Design the rod-end cap of an 80 mm pneumatic cylinder; 20,000 a year. Depths count from its mounting face. The barrel starts 43 mm behind, with an 80.3 mm seat 6.2 mm deep. Four M10 screws on a 72 mm square have heads 13.5 mm wide and 36 mm long, which must end just below the face.

Ahead of the face go a 45 d11 collar, 15.7 mm long, and a boss 34.2 mm long. It carries a 25 mm rod in a 25 × 30 × 25 bush and a snap-in rod seal (33 mm seat, 10 mm deep; its 34.6 mm bead lies 4.2 to 7 mm above the seat's floor). Behind, a 33.6 mm cushion sleeve comes to 6.7 mm from the face through a floating seal, 43.9 × 4.6 mm, with its outer end at 37 mm. A 56 mm buffer lands at 44 mm.

One side takes a G3/8 port and an M6 × 0.75 throttle needle, 25 mm long, with a 9.9 mm O-ring head and an 11 mm retaining ring. Pressure peaks at 30 bar.

So many seats in one body, 20,000 times a year, call for a die casting in A380 with only the faces, fits and holes machined. Pockets 40 mm deep between hub and rim, parted by four ribs, keep the walls even. The pocket on the port side stops at 19.5 mm because port and throttle lie behind it. More hollows are cored from the barrel side.

An 80.2 mm spigot with an O-ring groove centres the cap. The bush goes in from inside against a shoulder, and the rod seal snaps in from the front. A 34.8 mm throat backs the cushion seal closely, and behind it a 38 mm gallery leads air round the sleeve to the port's 9 mm duct.

Trapped air takes a 4 mm duct to the needle's 4.2 mm seat. Castings can be porous, so the cap is impregnated after machining and leak tested. The tightest walls that hold pressure are about 2 mm, round the corner hollows.

The model, in CadQuery:

```python
"""Front cap."""

import cadquery as cq
from math import asin, atan2, cos, degrees, hypot, radians, sin, sqrt, tan

BORE = 80
SQUARE = 93
CAP_L = 43
PITCH = 72  # ISO 15552 TG, the mounting pattern for flanges, feet and clevises
COLLAR_D = 44.85  # ISO 15552 B, 45 d11
COLLAR_L = 15.7
BOSS_L = 34.2
EDGE, BREAK = 0.5, 0.3  # lead-in chamfers and broken edges
CAP_DRAFT = 0.75
POCKET_DRAFT = 1.5
CAST_FILLET = 1.5
RIM_R, EAR_W, EAR_R, BLEND_R = 45.5, 18.8, 9.5, 1.5  # outline at the barrel
LAND_W, LAND_FROM = 70, 8  # level land round port and needle
POCKET_R, HUB_R, HUB_DROP = 40.8, 23.8, 0.5
POCKET_DEPTH, TOP_POCKET_DEPTH, POCKET_FILLET = 40, 19.5, 2
PAD_W, PAD_TIP_R, PAD_DROP = 9.2, 30, 2  # no wider than a die casting's wall may be
RIB_W, RIB_DROP = 4.4, 10
DIAGONALS = (45, 135, 225, 315)
NOSE_ROOT_D, NOSE_D, NOSE_CHAMFER = 44, 43.6, 0.6
SCREW_SEAT_D = 14.2
SCREW_SEAT_DEPTH, SCREW_HOLE_D = 36.3, 10.5  # ISO 273 fine clearance for M10
SPIGOT_SEAT_D = BORE + 0.3  # H8, cut in the barrel's ends together with the screw holes
SPIGOT_D, SPIGOT_L, SPIGOT_LEAD = SPIGOT_SEAT_D - 0.1, 6, 0.8
SPIGOT_END = CAP_L + SPIGOT_L
CAP_GROOVE_D, CAP_GROOVE_W, CAP_GROOVE_AT = SPIGOT_SEAT_D - 2.4, 2.1, CAP_L + 1.5
RECESS_D, RECESS_AT, RECESS_DRAFT, RECESS_FILLET = 72, 44, 4, 0.6  # its floor stops the buffer
MOUTH_D, THROAT_D, WELL_FLOOR, WELL_FILLET = 39.6, 34.8, 3.5, 0.4  # cushion well; its throat backs the cushion seal to within 1 of the sleeve
CUSHION_GROOVE_D, CUSHION_GROOVE_W, CUSHION_GROOVE_AT = 44.4, 5, 37
GALLERY_D, GALLERY_W, GALLERY_AT = 38, 8, 26  # behind the throat, it leads the port's air round the sleeve
GLAND_D = 33
GLAND_DEPTH = 10
GLAND_FLOOR = BOSS_L - GLAND_DEPTH
GLAND_GROOVE_D, GLAND_GROOVE_FROM, GLAND_GROOVE_W = 35, 4, 3  # above the seat's floor
ROD_HOLE_D = 26
BUSH_D = 30
BUSH_TOP = 22.5
PORT_X, PORT_AT = 8.5, 30.5
PORT_D = 16.662
PORT_CORE_D = 15.25
PORT_THREAD_L, PORT_DEPTH, PORT_DUCT_D = 12.5, 15.5, 9
NEEDLE_X, NEEDLE_AT = -12.5, 29.5
RETAINER_D = 11  # reamed H7
RETAINER_SEAT_DEPTH = 5
RETAINER_SEAT_ANGLE = 118
NEEDLE_BORE_D, NEEDLE_BORE_DEPTH = 10, 12
NEEDLE_THREAD_D, NEEDLE_PITCH, NEEDLE_THREAD_DEPTH = 6, 0.75, 23.5
NEEDLE_CORE_D = NEEDLE_THREAD_D - NEEDLE_PITCH
SEAT_D, SEAT_DEPTH = 4.2, 25  # just under the bypass duct, so that the duct faces the needle's cone
BYPASS_D, BYPASS_Y = 4, 24
PAD_CORE_XY, CORING_DRAFT, CORING_FILLET = 23.9, 1, 1
CAP_CORES = (
    *[([(x * PAD_CORE_XY, y * PAD_CORE_XY)], 2.95, SPIGOT_END, 13.3) for x in (-1, 1) for y in (-1, 1)],  # behind the pads
    *[([(x * 22, 39.5), (x * 24.8, 39.5), (x * 24.8, 36.8), (x * 22.6, 37.4)], 2.1, CAP_L, 7) for x in (-1, 1)],  # beside the upper ears
    *[([(x * 18.8, 21.5), (x * 18.8, 26.6), (x * 23, 24)], 2.2, RECESS_AT, 22) for x in (-1, 1)],  # outside port and throttle
    ([(-6.3, 25.3), (-2, 26.2), (-4, 31.5)], 2.2, RECESS_AT, 22),  # between them
    ([(-16, 40), (-10, 42.4)], 1.9, CAP_L, 38),  # behind the throttle
    ([(-4, 42.7)], 1.9, CAP_L, 27.3))
TROUGH_R, TROUGH_END = (25, 35), 41  # in the back of the port block
DUCT_END_Y = 11  # port duct and needle seat open into the well above this
TOP = SQUARE / 2


def slope(degrees):
    return tan(radians(degrees))


def turned(points):
    """A half section revolved about Z. A point is (radius, z), or (radius, z, fillet) at a rounded corner."""
    section = cq.Sketch().polygon([point[:2] for point in [*points, points[0]]])
    for r, z, corner in (point for point in points if len(point) == 3):
        section = section.reset().vertices(cq.selectors.NearestToPointSelector((r, z, 0))).fillet(corner)
    return cq.Workplane("XZ").placeSketch(section.reset()).revolve(360, (0, 0, 0), (0, 1, 0))


def lobed_outline(square, rim_r, ear_w, ear_r):
    """A round wall with four diagonal ears; a flat face bridges the upper two."""
    half = square / 2
    side = half - ear_w / sqrt(2)
    foot_angle = radians(45) - asin(ear_w / 2 / rim_r)
    far, near = rim_r * cos(foot_angle), rim_r * sin(foot_angle)
    outline = (
        cq.Workplane()
        .moveTo(half, half)
        .lineTo(-half, half)
        .lineTo(-half, side)
        .lineTo(-far, near)
        .threePointArc((-rim_r, 0), (-far, -near))
        .lineTo(-half, -side)
        .lineTo(-half, -half)
        .lineTo(-side, -half)
        .lineTo(-near, -far)
        .threePointArc((0, -rim_r), (near, -far))
        .lineTo(side, -half)
        .lineTo(half, -half)
        .lineTo(half, -side)
        .lineTo(far, -near)
        .threePointArc((rim_r, 0), (far, near))
        .lineTo(half, side)
        .close()
        .val()
    )
    flank_ends = [v for v in outline.Vertices() if min(abs(v.X), abs(v.Y)) < half - ear_r - 1]
    outline = outline.fillet2D(BLEND_R, flank_ends)
    corners = [v for v in outline.Vertices() if min(abs(v.X), abs(v.Y)) > half - 0.01]
    return outline.fillet2D(ear_r, corners)


def rib(angle):
    """A drafted rib with a round top, along the diagonal at that angle."""
    shoulder, foot = -RIB_DROP - RIB_W / 2, -POCKET_DEPTH - 1
    foot_w = RIB_W / 2 + (shoulder - foot) * slope(POCKET_DRAFT)
    return (
        cq.Workplane("YZ")
        .moveTo(-foot_w, foot)
        .lineTo(-RIB_W / 2, shoulder)
        .tangentArcPoint((RIB_W / 2, shoulder), relative=False)
        .lineTo(foot_w, foot)
        .close()
        .extrude(PAD_TIP_R + PAD_W / 2)
        .rotate((0, 0, 0), (0, 0, 1), angle)
    )


def pockets():
    """The hollow between hub and rim, parted by four ribs with pads; the port block fills the foot of the upper pocket."""
    lean, over = slope(POCKET_DRAFT), 1
    shrink = (over + PAD_DROP) * lean
    hollow = turned([(HUB_R - over * lean, over), (POCKET_R + over * lean, over),
                     (POCKET_R - POCKET_DEPTH * lean, -POCKET_DEPTH), (HUB_R + POCKET_DEPTH * lean, -POCKET_DEPTH)])
    pads = (
        cq.Workplane(origin=(0, 0, over))
        .polarArray(PAD_TIP_R + PAD_W, DIAGONALS[0], 360, len(DIAGONALS))
        .slot2D(2 * (PAD_W - shrink), PAD_W - 2 * shrink)
        .extrude(-POCKET_DEPTH - 2 * over, taper=-POCKET_DRAFT)
    )
    hollow = hollow.cut(pads)
    for angle in DIAGONALS:
        hollow = hollow.cut(rib(angle))
    port_block = (
        cq.Workplane(origin=(0, 0, -TOP_POCKET_DEPTH))
        .polyline([(0, 0), (TOP, TOP), (-TOP, TOP)])
        .close()
        .extrude(-POCKET_DEPTH)
    )
    hollow = hollow.cut(port_block)
    hollow = hollow.edges().filter(lambda e: e.Center().z < -PAD_DROP - 1).fillet(POCKET_FILLET)
    # the pads' tops blend into the rim, whose mouth is eased all round
    return hollow.union(turned([(PAD_TIP_R - 1, over), (POCKET_R + EDGE, over),
                                (POCKET_R - BREAK, -PAD_DROP, CAST_FILLET), (PAD_TIP_R - 1, -PAD_DROP)]))


def cap_shell():
    """The die-cast body without spigot and boss."""
    return (
        cq.Workplane(obj=lobed_outline(SQUARE, RIM_R, EAR_W, EAR_R))
        .toPending()
        .extrude(CAP_L, taper=CAP_DRAFT)
        .translate((0, 0, -CAP_L))
        .edges(">Z")
        .chamfer(BREAK)
        .cut(pockets())
        .cut(cq.Workplane(origin=(0, 0, -HUB_DROP)).circle(HUB_R + 1).extrude(2))
    )


def spigot_section():
    """The spigot that centres a cap in the barrel, with its O-ring groove."""
    r, groove_r, groove_end = SPIGOT_D / 2, CAP_GROOVE_D / 2, CAP_GROOVE_AT + CAP_GROOVE_W
    return [(0, -CAP_L), (r, -CAP_L), (r, -CAP_GROOVE_AT), (groove_r, -CAP_GROOVE_AT), (groove_r, -groove_end), (r, -groove_end),
            (r, SPIGOT_LEAD - SPIGOT_END), (r - SPIGOT_LEAD / 2, -SPIGOT_END), (0, -SPIGOT_END)]


def well_section():
    """From the spigot inward: recess, cushion seal groove, throat, gallery, cushion well."""
    recess_r, groove_r, groove_end = RECESS_D / 2, CUSHION_GROOVE_D / 2, CUSHION_GROOVE_AT + CUSHION_GROOVE_W
    throat_r, gallery_r, gallery_end = THROAT_D / 2, GALLERY_D / 2, GALLERY_AT + GALLERY_W
    return [(0, -SPIGOT_END), (recess_r + (SPIGOT_END - RECESS_AT) * slope(RECESS_DRAFT), -SPIGOT_END), (recess_r, -RECESS_AT, RECESS_FILLET),
            (MOUTH_D / 2 + EDGE, -RECESS_AT), (MOUTH_D / 2, -RECESS_AT + EDGE), (MOUTH_D / 2, -groove_end),
            (groove_r, -groove_end), (groove_r, -CUSHION_GROOVE_AT), (throat_r + BREAK, -CUSHION_GROOVE_AT), (throat_r, BREAK - CUSHION_GROOVE_AT),
            (throat_r, -gallery_end), (gallery_r, -gallery_end), (gallery_r, -GALLERY_AT), (throat_r, -GALLERY_AT),
            (throat_r, -WELL_FLOOR, WELL_FILLET), (0, -WELL_FLOOR)]


def cap_coring():
    """The cored hollows, open toward the barrel."""
    trough = (
        cq.Sketch()
        .circle(TROUGH_R[1])
        .circle(TROUGH_R[0], mode="s")
        .polygon([(0, 0), (TOP - 4, TOP), (4 - TOP, TOP), (0, 0)], mode="i")
        .vertices()
        .fillet(2)
        .reset()
    )
    coring = (
        cq.Workplane(origin=(0, 0, -RECESS_AT))
        .placeSketch(trough)
        .extrude(RECESS_AT - TROUGH_END, taper=CORING_DRAFT)
        .edges(">Z")
        .fillet(CORING_FILLET)
    )
    for centres, radius, mouth, end in CAP_CORES:
        coring = coring.union(core_pin(centres, radius, mouth, end))
    return coring


def core_pin(centres, radius, mouth, end):
    """A round, oblong or cornered pin with draft and a rounded end."""
    pin = cq.Workplane(origin=(0, 0, -mouth))
    if len(centres) == 1:
        pin = pin.pushPoints(centres).circle(radius)
    elif len(centres) == 2:
        (x0, y0), (x1, y1) = centres
        pin = pin.pushPoints([((x0 + x1) / 2, (y0 + y1) / 2)]).slot2D(
            hypot(x1 - x0, y1 - y0) + 2 * radius, 2 * radius, degrees(atan2(y1 - y0, x1 - x0)))
    else:
        pin = pin.polyline(centres).close().offset2D(radius)
    return pin.extrude(mouth - end, taper=CORING_DRAFT).edges(">Z").fillet(CORING_FILLET)


def on_land(depth=0):
    """The plane of the land, or one below it: x across the cap, y toward the barrel, z pointing out of the cap."""
    return cq.Workplane(cq.Plane((0, TOP - depth, 0), (1, 0, 0), (0, 1, 0)))


def cap_body():
    """All but the boss and its seats: shell, land, spigot, cushion well, screw seats, port and throttle."""
    land_end_w = LAND_W / 2 - (CAP_L - LAND_FROM) * slope(CAP_DRAFT)
    land = (
        cq.Workplane("XZ", origin=(0, TOP, 0))
        .polyline([(-LAND_W / 2, -CAP_L), (LAND_W / 2, -CAP_L), (land_end_w, -LAND_FROM), (-land_end_w, -LAND_FROM)])
        .close()
        .extrude(1)
    )
    port, needle = [(PORT_X, PORT_AT)], [(NEEDLE_X, NEEDLE_AT)]
    bypass = cq.Workplane(origin=(NEEDLE_X, BYPASS_Y, -NEEDLE_AT)).circle(BYPASS_D / 2).extrude(NEEDLE_AT - RECESS_AT)
    return (
        cap_shell()
        .union(land)
        .union(turned(spigot_section()))
        .cut(turned(well_section()))
        .cut(cap_coring())
        # screw seats
        .copyWorkplane(cq.Workplane())
        .rarray(PITCH, PITCH, 2, 2)
        .cboreHole(SCREW_HOLE_D, SCREW_SEAT_D, SCREW_SEAT_DEPTH, CAP_L + 1)
        .rarray(PITCH, PITCH, 2, 2)
        .cskHole(SCREW_HOLE_D, SCREW_SEAT_D + 2 * BREAK, 90, SCREW_SEAT_DEPTH)
        # port
        .copyWorkplane(on_land())
        .pushPoints(port)
        .hole(PORT_D, PORT_THREAD_L)
        .pushPoints(port)
        .hole(PORT_CORE_D, PORT_DEPTH)
        .pushPoints(port)
        .hole(PORT_DUCT_D, TOP - DUCT_END_Y)
        .pushPoints(port)
        .cskHole(PORT_DUCT_D, PORT_D + 2 * EDGE, 90, PORT_DEPTH)
        # throttle
        .pushPoints(needle)
        .hole(RETAINER_D, RETAINER_SEAT_DEPTH)
        .copyWorkplane(on_land(RETAINER_SEAT_DEPTH))
        .pushPoints(needle)
        .cskHole(NEEDLE_BORE_D, RETAINER_D, RETAINER_SEAT_ANGLE, NEEDLE_BORE_DEPTH - RETAINER_SEAT_DEPTH)
        .copyWorkplane(on_land())
        .pushPoints(needle)
        .hole(NEEDLE_THREAD_D, NEEDLE_THREAD_DEPTH)
        .pushPoints(needle)
        .hole(NEEDLE_CORE_D, SEAT_DEPTH)
        .pushPoints(needle)
        .cskHole(SEAT_D, RETAINER_D + 2 * BREAK, 90, TOP - DUCT_END_Y)
        .cut(bypass)
    )


collar_r, gland_r, groove_r = COLLAR_D / 2, GLAND_D / 2, GLAND_GROOVE_D / 2
groove_from = GLAND_FLOOR + GLAND_GROOVE_FROM
groove_to = groove_from + GLAND_GROOVE_W
# stepped boss
boss = turned([(0, -HUB_DROP), (collar_r, -HUB_DROP), (collar_r, COLLAR_L - EDGE), (NOSE_ROOT_D / 2, COLLAR_L),
               (NOSE_D / 2, BOSS_L - NOSE_CHAMFER), (NOSE_D / 2 - NOSE_CHAMFER, BOSS_L), (0, BOSS_L)])
# bush seat, its shoulder, and the rod seal's seat
seats = turned([(0, -WELL_FLOOR), (BUSH_D / 2 + EDGE, -WELL_FLOOR), (BUSH_D / 2, -WELL_FLOOR + 2 * EDGE), (BUSH_D / 2, BUSH_TOP),
                (ROD_HOLE_D / 2, BUSH_TOP), (ROD_HOLE_D / 2, GLAND_FLOOR), (gland_r, GLAND_FLOOR), (gland_r, groove_from),
                (groove_r, groove_from), (groove_r, groove_to), (gland_r, groove_to), (gland_r, BOSS_L - EDGE),
                (gland_r + EDGE, BOSS_L), (0, BOSS_L)])

result = cap_body().union(boss).cut(seats)
```
